A drone's four arms each fold on one pin and lock with a lever on another. One pin design is to fill all eight places.

- Fork: two ears, 8 mm thick, 52.4 mm apart and 68.4 mm over their outsides, bored 10 mm.
- Arm: two plain bushes, bore 10.04 mm, their middles 39 mm apart and centred between the ears.
- Lever: reamed 10 mm.
- Worst load: the arm's lift bends the joint with 320 N m in the plane of the pin.
- Motion: 120 degrees by hand, several times a day.
- The pin goes in from above and must not drop out if the aircraft shakes. It must come out for service with simple tools.
- Space beyond the ears: 10 mm above and below.
- Water, dust and crop chemicals.
- 16,000 a year.

Bending settles the material. If the pin took the whole 320 N m, each ear would react with 320 / 0.0604 = 5.3 kN, 10.7 mm from the middle of its bush. That is 57 N m in the pin, or about 585 MPa. Annealed stainless would stay bent. Type 420, hardened to 45 HRC, yields well above 1,000 MPa and still resists rust.

At 16,000 a year the blank is cold headed, which forms the 16 x 3 mm head without turning away a 16 mm bar. After hardening, the shank is ground to 9.96 mm: free to slide in by hand, with 0.08 mm in the bushes.

The head keeps it from falling through, and an E-clip below keeps it from climbing. The clip's 8 mm groove starts 0.5 mm beyond the lower ear, outside the loaded length. The shank is 73.4 mm long and ends in a taper that finds the bores.

The part in OpenSCAD (millimetres):

```openscad
// Hinge pin.

$fn = 96;

EAR_T = 8;
FORK_GAP = 52.4;
PIN_D = 10;
PIN_PLAY = 0.04;
PIN_HEAD = 16;
PIN_HEAD_H = 3;
HEAD_FILLET = 1;

FORK_H = FORK_GAP + 2 * EAR_T;
CLIP_GROOVE = 8;  // DIN 6799 8
CLIP_T = 1;
PIN_L = FORK_H + 5;
GROOVE_Z = -FORK_H - 0.5;

r = (PIN_D - PIN_PLAY) / 2;

// A quarter arc from the top of a rounded corner to its side.
function fillet(x, z, radius) =
    [for (a = [90 : -360 / $fn : 0]) [x - radius + radius * cos(a), z - radius + radius * sin(a)]];

module pin() {
    rotate_extrude()
        polygon(concat(
            [[0, PIN_HEAD_H]],
            fillet(PIN_HEAD / 2, PIN_HEAD_H, HEAD_FILLET),
            [
                [PIN_HEAD / 2, 0],
                [r, 0],
                [r, GROOVE_Z],
                [CLIP_GROOVE / 2, GROOVE_Z],
                [CLIP_GROOVE / 2, GROOVE_Z - CLIP_T - 0.05],
                [r, GROOVE_Z - CLIP_T - 0.05],
                [r, 1 - PIN_L],
                [r - 0.6, -PIN_L],
                [0, -PIN_L]
            ]
        ));
}

pin();
```
